- This is the turning face of a robot joint, and the front half of the carrier for three planet gears.
- Datum: its front face, depths rearward; angles from one pin.
- Customer's link: six M4 screws on a 24 mm circle, at 30° and every 60°.
- Three hardened 4 mm pins on 17.7 mm, at 0°, 120° and 240°, stand 3 mm out in front and carry the planets behind.
- Output bearing: 30 mm bore, 4 mm wide, starting at 1.5 mm; its inner ring is 32.4 mm across.
- Rotor bearing: 10 mm outside, 4 mm wide, starting at 1 mm; its outer ring begins at 8.2 mm diameter.
- Planets: 14.1 mm across; with their washers they need 5.6 mm behind 5.8 mm.
- Rear carrier half: starts at 11.4 mm, held by three M2 screws on an 11.2 mm radius, at 60°, 180° and 300°. A second output bearing, on that half, takes the outward pull.
- Loads: 6 N m, 226 N a pin, 200 N outward pull.
- Grease behind it must stay there. 20,000 a year.

Posts, disc and holes all lie along one axis, which suits pressing and sintering in steel. Both bearing seats and the post ends are then turned in one clamping, so they run true to each other.

- The disc is 5.8 mm thick. The M4 holes are blind and flat-bottomed at 5.2 mm, so 0.6 mm of steel keeps the grease in.
- A 32 mm collar bears on the output bearing's inner ring and clears its outer parts. An 8.6 mm lip bears on the small bearing's outer ring only.
- Three 5.6 mm posts stand between the planets and clear their tips by about 0.38 mm. Each has 4 mm of M2 thread. The pull puts 200 / 3 = 67 N on each screw.
- Pin holes are reamed to 3.985 mm, a light press that sintered steel bears.

The output bearing's seat is 29.98 mm, for bonding, so the balls keep their clearance. The flange is phosphated and left dry for that bond.

The part in CadQuery (millimetres):

```python
"""Output flange."""

from math import cos, radians, sin, tan
import cadquery as cq

EDGE, LEAD_IN = 0.3, 0.3
SEAT_PRESS = 0.01
SEAT_PLAY = 0.02
PITCH = {2: 0.4, 2.5: 0.45, 3: 0.5, 4: 0.7}  # ISO metric coarse
DRILL_POINT = 140
OUT_BORE = 30
FRONT_D = 10
OUT_BEARING_Z, FRONT_BEARING_Z = 1.5, 1
FLANGE_SEAT_D = OUT_BORE - SEAT_PLAY
FRONT_SEAT_D = FRONT_D - SEAT_PRESS
PLANETS, PLANET_W, END_PLAY = 3, 5, 0.2
SHIM_T = 0.2
FACE_D, STEP_D, STEP_H, COLLAR_D = 29.6, 30.4, 0.4, 32
LIP_D, LIP_CHAMFER = 8.6, 0.5
OUTPUT_M, OUTPUT_HOLES, OUTPUT_PCD = 4, 6, 24
OUTPUT_THREAD, OUTPUT_DRILL = 4.1, 5.2  # blind and flat-bottomed, to keep the grease in
PIN_D = 4
PIN_PCD = 17.7
PIN_RELIEF = 0.4
PIN_PRESS = 0.015
PLANET_R = PIN_PCD / 2
FLANGE_T, POST_D, POST_R, POST_ANGLE = 5.8, 5.6, 11.2, 60
POST_THREAD, POST_DRILL = 4, 4.7
PLATE_Z = FLANGE_T + PLANET_W + 2 * SHIM_T + END_PLAY
SMALL_M = 2


def polar(radius, angle):
    return radius * cos(radians(angle)), radius * sin(radians(angle))


def spaced(count, first=0):
    return [first + k * 360 / count for k in range(count)]


OUTPUT_POINTS = [polar(OUTPUT_PCD / 2, a) for a in spaced(OUTPUT_HOLES, 180 / OUTPUT_HOLES)]
PIN_POINTS = [polar(PLANET_R, a) for a in spaced(PLANETS)]
POST_POINTS = [polar(POST_R, a) for a in spaced(PLANETS, POST_ANGLE)]


def half_section(*corners):
    """A sketch to revolve about Z, from corners given as (diameter, z)."""
    return cq.Workplane("XZ").polyline([(d / 2, z) for d, z in corners]).close()


def tapped_hole(m, thread, drilled, drill_point=DRILL_POINT, mouth=0.1):
    """A blind tapped hole from z = 0 down, with its chamfered mouth and the drill's point."""
    core = m - PITCH[m]
    point = core / 2 * tan(radians(90 - drill_point / 2))
    return half_section((0, 0), (m + 2 * mouth, 0), (m, -mouth), (m, -thread), (core, -thread),
                        (core, -drilled), (0, -drilled - point)).revolve(360, (0, 0, 0), (0, 1, 0))


flange = half_section(
    (LIP_D + 2 * LIP_CHAMFER, 0), (FACE_D, 0), (STEP_D, STEP_H),
    (COLLAR_D - 2 * EDGE, STEP_H), (COLLAR_D, STEP_H + EDGE), (COLLAR_D, OUT_BEARING_Z),
    (FLANGE_SEAT_D, OUT_BEARING_Z), (FLANGE_SEAT_D, FLANGE_T - LEAD_IN), (FLANGE_SEAT_D - 2 * LEAD_IN, FLANGE_T),
    (FRONT_SEAT_D + 2 * LEAD_IN, FLANGE_T), (FRONT_SEAT_D, FLANGE_T - LEAD_IN),
    (FRONT_SEAT_D, FRONT_BEARING_Z), (LIP_D, FRONT_BEARING_Z), (LIP_D, LIP_CHAMFER),
).revolve(360, (0, 0, 0), (0, 1, 0))

# posts between the planets
posts = (
    cq.Workplane("XY", origin=(0, 0, FLANGE_T))
    .pushPoints(POST_POINTS)
    .circle(POST_D / 2)
    .extrude(PLATE_Z - FLANGE_T)
)
flange = flange.union(posts)

flange = (
    flange.faces("<Z")
    .workplane(origin=(0, 0, 0))
    .pushPoints(PIN_POINTS)
    .cskHole(PIN_D - PIN_PRESS, PIN_D + 2 * PIN_RELIEF, 90)
)

output_hole = tapped_hole(OUTPUT_M, OUTPUT_THREAD, OUTPUT_DRILL, 180).rotate((0, 0, 0), (1, 0, 0), 180)
for x, y in OUTPUT_POINTS:
    flange = flange.cut(output_hole.translate((x, y, 0)))

post_hole = tapped_hole(SMALL_M, POST_THREAD, POST_DRILL)
for x, y in POST_POINTS:
    flange = flange.cut(post_hole.translate((x, y, PLATE_Z)))

result = flange
```
